- Holds one end of a hanging cable loop between a robot's frame and its moving carriage. One sits at each end of the loop, and both should be the same piece.
- Each grips a split rubber bush made for a 32 mm hole, with a 40 mm flange. The bush carries four leads of 7 to 10 mm.
- Frame end: it stands on a steel deck, with the bush's centre 135 mm above it.
- Carriage end: it reaches out level from a vertical steel post. The bush's centre is 16.5 mm inboard of the post's inner face and about 100 mm behind the post's rear edge.
- Load: the leads' weight and their tug as the carriage moves 267 mm back and forth.
- 600 a year.

Both ends need a ring on a stem, so I draw one flat plate, laser-cut from 8 mm S235 and welded in place.

The ring is 48 mm across. Round the 32 mm hole that leaves 8 mm of steel, and the bush's 40 mm flange lies fully on it. The stem ends 135 mm from the hole's centre, which sets the height when it stands on the deck.

The stem is 33 mm wide for the other end. Half of that is 16.5 mm, so with its edge against the post's inner face the hole falls on the cable line without a packer. The 135 mm then covers the 100 mm overhang and leaves about 35 mm along the post to weld.

CAD program (FreeCAD, mm):

```python
"""Loop anchor. Holds one end of the trailing loop: one stands on the deck, one lies along the lever post."""

import FreeCAD as App
import Part
from FreeCAD import Vector

DECK_Z = 140
DECK_T = 25
DECK_TOP = DECK_Z + DECK_T
LOOP_Z = 300
ANCHOR_R = 24
ANCHOR_HOLE = 32
ANCHOR_T = 8
PIN_POST_Y = 165
ELBOW_Y = 107
ELBOW_T = 25
ROD_WASHER = 4
BALL_W = 25
ROD_Y = ELBOW_Y + ELBOW_T + ROD_WASHER + BALL_W / 2

half_width = PIN_POST_Y - ROD_Y
anchor = Part.makeCylinder(ANCHOR_R, ANCHOR_T)
anchor = anchor.fuse(Part.makeBox(LOOP_Z - DECK_TOP, 2 * half_width, ANCHOR_T, Vector(0, -half_width, 0)))
anchor = anchor.cut(Part.makeCylinder(ANCHOR_HOLE / 2, ANCHOR_T))

result = anchor.removeSplitter()
Part.show(result)
```
